A rover's wheel opens into three blades. One piece on its inboard side has to carry the blades' posts and the servo that moves them. Positions are from the axle, with y toward the first post.

- Posts, outboard: three M3 screws on a radius of 37 mm, at 90, 210 and 330 degrees. The posts are 6 mm thick, and the middle of the blades lies 21 mm outboard of the piece.
- Hub, inboard: a 14 mm pilot 2 mm long, and three M3 screws on a 26 mm circle at the same angles. Its 33 mm flange has holes for the heads of the servo's two screws at y = 8.
- Servo, outboard: x from -10.25 to 10.25, y from -30 to 10.5. Its M2 screws come from inboard at x = ±8, y = 8 and -27.5.
- Three thin wires cross the piece, seen from outboard, near (24, 17) on the three left wheels and near (-24, 17) on the three right ones.
- The piece stays within a radius of 55 mm, clear of the ground.
- Drive torque peaks at 4 N m, and the wheel takes knocks of 100 N.
- It runs in water and sand; the wheel's weight counts.

Six are needed a year.

Everything here bolts to one plane, so a flat disc is enough. It is laser cut from 3 mm 5052-H32 and tumbled, since hands and wires meet its edges. At 3 mm it holds six turns of M3, so posts and hub screw straight into it. The wheel can stand on one blade, so I let that blade's post take the whole peak torque: 4,000 / 37 = 108 N. On 3 mm of thread in 3 mm of sheet that is 12 N/mm². The post's tilt asks more, since the blade pushes 21 mm outboard: 108 x 21 = 2,270 N mm. With no help from the other posts, that bends the 18 mm of sheet between two windows to 2,270 / (18 x 3² / 6) = 84 N/mm². Over the 3 mm from the post's centre to its edge it pulls the screw with 2,270 / 3 = 760 N, which is 45 N/mm² of shear on some 17 mm² of thread. 5052-H32 yields at about 190 N/mm², and in shear at about 110, so both hold.

The diameter is 90 mm, which leaves 8 mm of metal outside each post's centre. A 14.2 mm hole centres the disc on the hub.

Between the posts I cut three curved windows, to save weight and let sand and water out. Two are 17 mm wide, and the one at 30 degrees also passes the wires; on a right wheel the one at 150 degrees does. The third is only 7 mm wide, because the servo's tail and screws lie just inside it. The servo's 2.4 mm holes, and the 2.5 mm ones that are tapped M3 for posts and hub, are finer than the laser cuts well in this sheet, so they are drilled.

The model, in OpenSCAD:

```openscad
// Inner disc.

$fn = 180;

PLATE_T = 3;
CLEAR_2 = 2.4;  // ISO 273 medium
PIVOT_R = 37;
BLADES = 3;
HUB_PCD = 26;
HUB_PILOT_D = 14;
INNER_DISC_D = 90;
DISC_WINDOWS = [[30, 32, 17, 54], [150, 32, 17, 54], [270, 37, 7, 70]];  // direction, radius, width, arc; the narrow one is behind the servo's tail
OPEN_SERVO_HOLES = [for (x = [-8, 8], y = [8, -27.5]) [x, y]];

function polar(radius, degrees) = radius * [cos(degrees), sin(degrees)];

function ring_of(diameter, count, start = 0) =
    [for (i = [0 : count - 1]) polar(diameter / 2, start + 360 * i / count)];

HUB_SCREWS = ring_of(HUB_PCD, 3, 90);
PIVOTS = ring_of(2 * PIVOT_R, BLADES, 90);

module arc_slot(toward, radius, width, arc) {
    steps = ceil($fn * arc / 360);
    rotate(toward) {
        polygon(concat(
            [for (i = [0 : steps]) polar(radius + width / 2, arc * (i / steps - 1 / 2))],
            [for (i = [steps : -1 : 0]) polar(radius - width / 2, arc * (i / steps - 1 / 2))]
        ));
        for (end = [-arc / 2, arc / 2])
            rotate(end) translate([radius, 0]) circle(d = width);
    }
}

linear_extrude(PLATE_T)
    difference() {
        circle(d = INNER_DISC_D);
        for (w = DISC_WINDOWS)
            arc_slot(w[0], w[1], w[2], w[3]);
        circle(HUB_PILOT_D / 2 + 0.1);
        for (p = concat(PIVOTS, HUB_SCREWS))
            translate(p) circle(d = 3);
        for (p = OPEN_SERVO_HOLES)
            translate(p) circle(d = CLEAR_2);
    }
```
